This is the floor of a quadcopter's body, 2,000 a year, used outdoors. From the middle, with y toward the tail, it carries four arm clamps 60 mm out on the diagonals, each with M3 screws on 21 × 16 mm (21 along the arm), two 3 mm pegs 19 mm apart along the arm, 2.2 mm long with a 0.4 mm lead-in at the tip, and an M3 screw tip at its centre; each clamp pulls outward with 280 N. M3 standoffs stand at (±10.5, -134.3), (±20.3, -115.2) and (±20.3, 97.7), and camera cheeks at (±12.8, 82.4) with tabs 2.5 wide, 7.6 long and 2.4 deep; boards on 30.5 (M3), 25.5 and 20 mm (M2) squares sit at y 0 and -85, optional legs take M3 at (±13.7, ±54.6), (±17.1, 64.7) and (±17.1, -62.3), and propellers sweep 190.5 mm about (±205, ±205).

The load lies in the plane of the sheet, so a thin plate will do. Four screws hold the 280 N by friction. Should they slip, the two closer-fitting pegs bear first, and 140 / (3 × 1.8), leaving out their lead-ins, gives 26 MPa of bearing in 2.5 mm phenolic laminate. That thickness also swallows the pegs and tabs. The laminate doesn't conduct, which suits a floor under circuit boards, and a router cuts both outline and holes.

The outline is 246 mm long and stays clear of the propellers. It is 101 mm wide at the waist, with lobes out to 122 mm under the clamps.

Clamp screws get 3.4 mm holes, to take up scatter in the clamps, while the pegs get 3.1 mm and do the aiming. A 4 mm hole clears each screw tip. The cheek slots are 0.05 mm over the tabs, with small round reliefs at their corners, since a cutter can't leave them square. Two 11 × 25 mm slots, a 12 mm middle hole and the nose windows take out sheet between the fixings.

The part in FreeCAD (millimetres):

```python
"""Bottom plate."""

import math

import FreeCAD as App
import Part
from FreeCAD import Vector

ARM_ANGLES = (315, 45, 135, 225)
PLATE_T = 2.5
M3_CLEAR, M3_FREE = 3.2, 3.4  # the free fit takes up a moulding's scatter
M2_CLEAR = 2.2
CLAMP_R = 60  # its middle, and the arm's lock screw, from the middle of the frame
CLAMP_SCREWS = (21, 16)
PEG_PITCH = 19
PEG_HOLE_D = 3.1
FORK_POST = (10.5, -134.3)
STANDOFFS = [(side * x, y) for x, y in (FORK_POST, (20.3, -115.2), (20.3, 97.7)) for side in (1, -1)]
CAMERA_W, CAMERA_SPACER, CAMERA_PLAY = 19, 2, 0.1
CHEEK_X = (CAMERA_W + CAMERA_PLAY + PLATE_T) / 2 + CAMERA_SPACER
TAB_Y = 82.4
TAB_L = 7.6
TAB_SLOT_L, TAB_SLOT_W = TAB_L + 0.05, PLATE_T + 0.05
DOG_BONE_D, DOG_BONE_IN = 1.2, 0.35  # clears the slot's corners for the tab's
NOSE_Y, HORN_Y, NOSE_HALF = -137.8, -142.5, 26
WAIST_HALF, LOBE_ROOT, LOBE_SIDE, LOBE_TIP, LOBE_END = 50.4, 29.5, 40, 45.4, 61.2
TAIL_HALF, TAIL_Y, EAR_Y, EAR_X = 27.4, 97, 103.4, 14.3
PLATE_SIDE = [
    (11.2, NOSE_Y, 1.3), (14, HORN_Y, 1.5), (17.8, HORN_Y, 1.5), (NOSE_HALF, -112.5, 10), (NOSE_HALF, -LOBE_END, 2.5),
    (LOBE_TIP, -LOBE_END, 2), (LOBE_END, -LOBE_TIP, 2), (LOBE_END, -LOBE_SIDE, 2), (WAIST_HALF, -LOBE_ROOT, 2),
    (WAIST_HALF, LOBE_ROOT, 2), (LOBE_END, LOBE_SIDE, 2), (LOBE_END, LOBE_TIP, 2), (LOBE_TIP, LOBE_END, 2),
    (TAIL_HALF, LOBE_END, 2.5), (TAIL_HALF, 100, 2), (23.8, EAR_Y, 2), (16.5, EAR_Y, 2), (EAR_X, 100, 2)]
BOTTOM_TAIL = [(EAR_X, TAIL_Y, 1.5)]
WINDOW_CORNER = 1.5
LEG_HOLES = [(side * x, y) for x, y in ((13.7, 54.6), (13.7, -54.6), (17.1, 64.7), (17.1, -62.3)) for side in (1, -1)]
STACK_Y = (0, -85)  # flight controller, video transmitter
STACK_SQUARES = ((30.5, M3_CLEAR), (25.5, M2_CLEAR), (20, M2_CLEAR))  # the standard board patterns
BELLY_SLOT_X, BELLY_SLOT = 25, (11, 25)
BELLY_HOLE_D = 12
LOCK_TIP_D = 4  # room for the lock screw's tip; its nut can't drop through
LOBE_HOLE_AT, LOBE_HOLE_D = (52.3, 38.6), 5
CHIN_WINDOW_Y, CHIN_WINDOW = -125, (21.4, 11)
VENT = [(1.8, -83, 1.5), (2.6, -106.5, 2), (14.8, -110.3, 1.5), (16.2, -106, 1.5), (6, -101.5, 4), (5.4, -83, 1.5)]
CUT_OVER = 1  # the cutters stand out of the plate on both sides
CORNERS = ((1, 1), (-1, 1), (-1, -1), (1, -1))


def outline(corners):
    """A face through corners (x, y, radius), each rounded by its radius."""
    points = [Vector(x, y, 0) for x, y, _ in corners]
    arcs = []
    for i, (x, y, radius) in enumerate(corners):
        corner = points[i]
        back = (points[i - 1] - corner).normalize()
        ahead = (points[(i + 1) % len(points)] - corner).normalize()
        inward = (back + ahead).normalize()
        half_angle = back.getAngle(ahead) / 2
        reach = radius / math.tan(half_angle)
        middle = corner + inward * (radius / math.sin(half_angle) - radius)
        arcs.append((corner + back * reach, middle, corner + ahead * reach))
    edges = []
    for i, (start, middle, end) in enumerate(arcs):
        edges.append(Part.LineSegment(arcs[i - 1][2], start).toShape())
        edges.append(Part.Arc(start, middle, end).toShape())
    return Part.Face(Part.Wire(edges))


def both_sides(half):
    """The corners of a half outline, and their mirror images in the y axis."""
    return half + [(-x, y, r) for x, y, r in reversed(half) if x]


def arm_places(radius):
    places = []
    for angle in ARM_ANGLES:
        turn = App.Rotation(Vector(0, 0, 1), angle)
        places.append(App.Placement(turn.multVec(Vector(radius, 0, 0)), turn))
    return places


def hole(x, y, diameter):
    """A cutter for a round hole through the plate."""
    return Part.makeCylinder(diameter / 2, PLATE_T + 2 * CUT_OVER, Vector(x, y, -CUT_OVER))


def window(corners):
    """A cutter for a window through the plate, with rounded corners."""
    face = outline(corners).translated(Vector(0, 0, -CUT_OVER))
    return face.extrude(Vector(0, 0, PLATE_T + 2 * CUT_OVER))


def rounded_window(x, y, size):
    return window([(x + sx * size[0] / 2, y + sy * size[1] / 2, WINDOW_CORNER) for sx, sy in CORNERS])


def tab_slot(x, y):
    """Cutters for a camera cheek's slot and its dog bones."""
    cutters = [Part.makeBox(TAB_SLOT_W, TAB_SLOT_L, PLATE_T + 2 * CUT_OVER,
                            Vector(x - TAB_SLOT_W / 2, y - TAB_SLOT_L / 2, -CUT_OVER))]
    for sx, sy in CORNERS:
        cx = x + sx * (TAB_SLOT_W / 2 - DOG_BONE_IN)
        cy = y + sy * (TAB_SLOT_L / 2 - DOG_BONE_IN)
        bone = hole(cx, cy, DOG_BONE_D)
        # keeps the cylinder's seam inside the slot
        bone.rotate(Vector(cx, cy, 0), Vector(0, 0, 1), math.degrees(math.atan2(-sy, -sx)))
        cutters.append(bone)
    return cutters


CLAMP_HOLES = [(sx * CLAMP_SCREWS[0] / 2, sy * CLAMP_SCREWS[1] / 2) for sx in (1, -1) for sy in (1, -1)]
CLAMP_PLACES = [place.multVec(Vector(x, y, 0)) for place in arm_places(CLAMP_R) for x, y in CLAMP_HOLES]


def plate_blank(tail):
    """The outline, the holes for the clamps' and standoffs' screws, and the slots for the camera cheeks."""
    blank = outline(both_sides(PLATE_SIDE + tail)).extrude(Vector(0, 0, PLATE_T))
    cutters = [hole(p.x, p.y, M3_FREE) for p in CLAMP_PLACES]
    cutters += [hole(x, y, M3_CLEAR) for x, y in STANDOFFS]
    for x in (CHEEK_X, -CHEEK_X):
        cutters += tab_slot(x, TAB_Y)
    return blank.cut(cutters)


plate = plate_blank(BOTTOM_TAIL)

cutters = [window(VENT), window([(-x, y, r) for x, y, r in reversed(VENT)])]
cutters += [rounded_window(x, 0, BELLY_SLOT) for x in (-BELLY_SLOT_X, BELLY_SLOT_X)]
cutters.append(rounded_window(0, CHIN_WINDOW_Y, CHIN_WINDOW))
cutters.append(hole(0, 0, BELLY_HOLE_D))

cutters += [hole(x, y, M3_CLEAR) for x, y in LEG_HOLES]
for place in arm_places(CLAMP_R):
    cutters.append(hole(place.Base.x, place.Base.y, LOCK_TIP_D))
    for x in (-PEG_PITCH / 2, PEG_PITCH / 2):
        peg = place.multVec(Vector(x, 0, 0))
        cutters.append(hole(peg.x, peg.y, PEG_HOLE_D))
cutters += [hole(sx * LOBE_HOLE_AT[0], sy * LOBE_HOLE_AT[1], LOBE_HOLE_D) for sx, sy in CORNERS]
for square, diameter in STACK_SQUARES:
    for y in STACK_Y:
        cutters += [hole(sx * square / 2, y + sy * square / 2, diameter) for sx, sy in CORNERS]

result = plate.cut(cutters)
Part.show(result)
```
